- Keeps the wearer's trouser leg out of a toothed knee lock, on the inner side of an exoskeleton's knee. The teeth should stay visible for checks.
- Datum: knee pivot. Places are (rearward, up) in mm.
- Mounting: flat face of the knee's side plate, with M4 threads at (-53, 12), (-15, -29) and (33, 50).
- A round bearing boss, 45 mm across, stands out of that face at the pivot.
- Bolt heads, 10.5 mm across, stand on the face at (-12, 95), (-35.5, 88), (-35.5, 66), (41.7, 62.4) and (-32.7, -35.1).
- The teeth sweep a 60 mm radius.
- Room: a lock cover begins 90 mm from the pivot, above and behind.
- Cloth rubs on it at each step; knocks and rain. 40 a year.

The guard has to be clear and survive knocks, so it is polycarbonate, 1.5 mm thick. It is flat and is routed from sheet with a 3 mm cutter, every opening in the same set-up, and its edges are then deburred for the cloth's sake. A laser would brown and char polycarbonate of this thickness.

A plain disc 170 mm across covers the teeth with 25 mm to spare all round and stays 5 mm short of the lock cover. A round edge also has no corner to catch cloth.

The 46 mm centre hole slips over the bearing boss. Holes of 12 mm clear the bolt heads, so the sheet lies flat on the side plate and comes off without loosening the knee. The bolt at (-12, 95) falls outside the disc, and the one at (-35.5, 88) lies beyond its edge as well.

Three M4 screws hold it through 4.8 mm holes, which leave some play for the plastic's greater expansion.

The model, in build123d:

```python
"""Knee guard."""

from math import asin, cos, degrees, radians, sin
from build123d import *

def polar(r, angle):
    return r * cos(radians(angle)), r * sin(radians(angle))


def turned(x, y, angle):
    c, s = polar(1, angle)
    return x * c - y * s, x * s + y * c


KNEE_BACK = 12  # the pivot lies behind the load line, so weight holds the knee straight
KNEE_BEND = 120
LEG_X = -KNEE_BACK
BOSS_D = 45
PAWL_ANGLE = 98
BACKLASH = 0.6
PAWL_PIVOT = turned(56, -50, PAWL_ANGLE)  # inside the line of the tooth's force, so load draws the hook in
POST_R = 48
BUFFER_D = 16
STOP_POST = polar(POST_R, PAWL_ANGLE - BACKLASH + KNEE_BEND + degrees(asin(BUFFER_D / 2 / POST_R)))
KNEE_SOCKET_BOLTS = [(LEG_X, 95), (-35.5, 88), (-35.5, 66)]
CHEEK_BOLTS = [*KNEE_SOCKET_BOLTS, PAWL_PIVOT, STOP_POST]
GUARD_D, GUARD_T, GUARD_SCREWS = 170, 1.5, [(-53, 12), (-15, -29), (33, 50)]  # keeps the trouser leg out of the ratchet
BOX_HOLE = 4.8

with BuildPart() as part:
    with BuildSketch():
        Circle(GUARD_D / 2)
        for d, places in ((BOSS_D + 1, [(0, 0)]), (12, CHEEK_BOLTS), (BOX_HOLE, GUARD_SCREWS)):
            with Locations(places):
                Circle(d / 2, mode=Mode.SUBTRACT)
    extrude(amount=GUARD_T / 2, both=True)

result = part.part
```
